This is the left side of a toy crawler's front frame, lying flat against a gear motor; 50,000 are needed a year. From the centre of the 2 mm axle, with x up the frame and y across it, it meets two M3 motor bolts at (41.5, 0) and (41.5, 17.5), an 8 mm crank hub turning at (62, 8.75), a 2 mm hinge rod at (92.5, 8.75) and the 2.3 mm core of an eye stalk at (88, 17.5). A hook 5 mm wide stands 1.5 mm proud of the motor at x = 29 to 31, y = 8.75, and leads must reach tags at x = 14.8, y = 3.3 and 14.3. Another frame swings past 2.5 mm outside the motor's face. A child's hand puts up to 30 N on the hinge and 4 N on the axle; use is indoors.

The plate has 2.5 mm of depth and a flat job, so I laser-cut it from 2 mm plywood, which leaves 0.5 mm to the swinging frame. At the hinge, 30 N on 2 × 2 mm of wood is 7.5 MPa, which needs no bush.

Rod holes are 2.3 mm for free running. The bolt holes are only 3.1 mm, because the bolts also fix where axle and hinge stand. Round them the 24.5 mm wide outline swells into ears of 4.8 mm radius, leaving 3.2 mm of wood. The crank hub gets a 10 mm hole, 1 mm clear all round.

One window of 23 × 15 mm frees both the hook and the tags, and leaves side rails of 4.75 mm. All holes are mirrored about the centre line, including a spare at the axle end and one at the stalk, so a child can't fit the plate wrong way up.

The model, in build123d:

```python
"""Left front plate."""

from build123d import *

PLY = 2
ROD_D = 2
CUT_PLAY = 0.3  # in a laser-cut hole
PIVOT_HOLE = ROD_D + CUT_PLAY
CORNER_R = 2
MOUNT_X = -20.5
MOUNT_PITCH = 17.5
MOUNT_HOLE = 3
FRONT_MARGIN, FRONT_FOOT, FRONT_TOP = 3.5, -3.2, 98
FRONT_MID = MOUNT_PITCH / 2
FRONT_W = MOUNT_PITCH + 2 * FRONT_MARGIN
CRANK_X, FRONT_HINGE_X, STEM_HOLE_X = 62, 92.5, 88
BOLT_X = CRANK_X + MOUNT_X
BOLT_D = MOUNT_HOLE
BOLT_EAR_R = 4.8
BOLT_HOLE = BOLT_D + 0.1  # cut close: the bolts dowel both plates to the gearbox, and so keep axle and hinge square
SHAFT_HOLE = 10  # the disc's hub turns in it
WINDOW_X, WINDOW_L, WINDOW_W, WINDOW_R = 22, 23, 15, 1.5


def front_outline():
    with BuildSketch() as outline:
        with Locations((FRONT_FOOT, FRONT_MID)):
            Rectangle(FRONT_TOP - FRONT_W / 2 - FRONT_FOOT, FRONT_W, align=(Align.MIN, Align.CENTER))
        fillet(outline.vertices().group_by(Axis.X)[0], CORNER_R)
        with Locations((FRONT_TOP - FRONT_W / 2, FRONT_MID)):
            Circle(FRONT_W / 2)
        with Locations((BOLT_X, 0), (BOLT_X, MOUNT_PITCH)):
            Circle(BOLT_EAR_R)
            Circle(BOLT_HOLE / 2, mode=Mode.SUBTRACT)
        with Locations(*[(x, y) for x in (0, STEM_HOLE_X) for y in (0, MOUNT_PITCH)], (FRONT_HINGE_X, FRONT_MID)):
            Circle(PIVOT_HOLE / 2, mode=Mode.SUBTRACT)
        with Locations((CRANK_X, FRONT_MID)):
            Circle(SHAFT_HOLE / 2, mode=Mode.SUBTRACT)
    return outline.sketch


outline = front_outline()
with BuildPart() as plate:
    extrude(outline, amount=PLY)
    with BuildSketch():  # window for the motor's tags and strap hook
        with Locations((WINDOW_X, FRONT_MID)):
            RectangleRounded(WINDOW_L, WINDOW_W, WINDOW_R)
    extrude(amount=PLY, mode=Mode.SUBTRACT)

result = plate.part
```
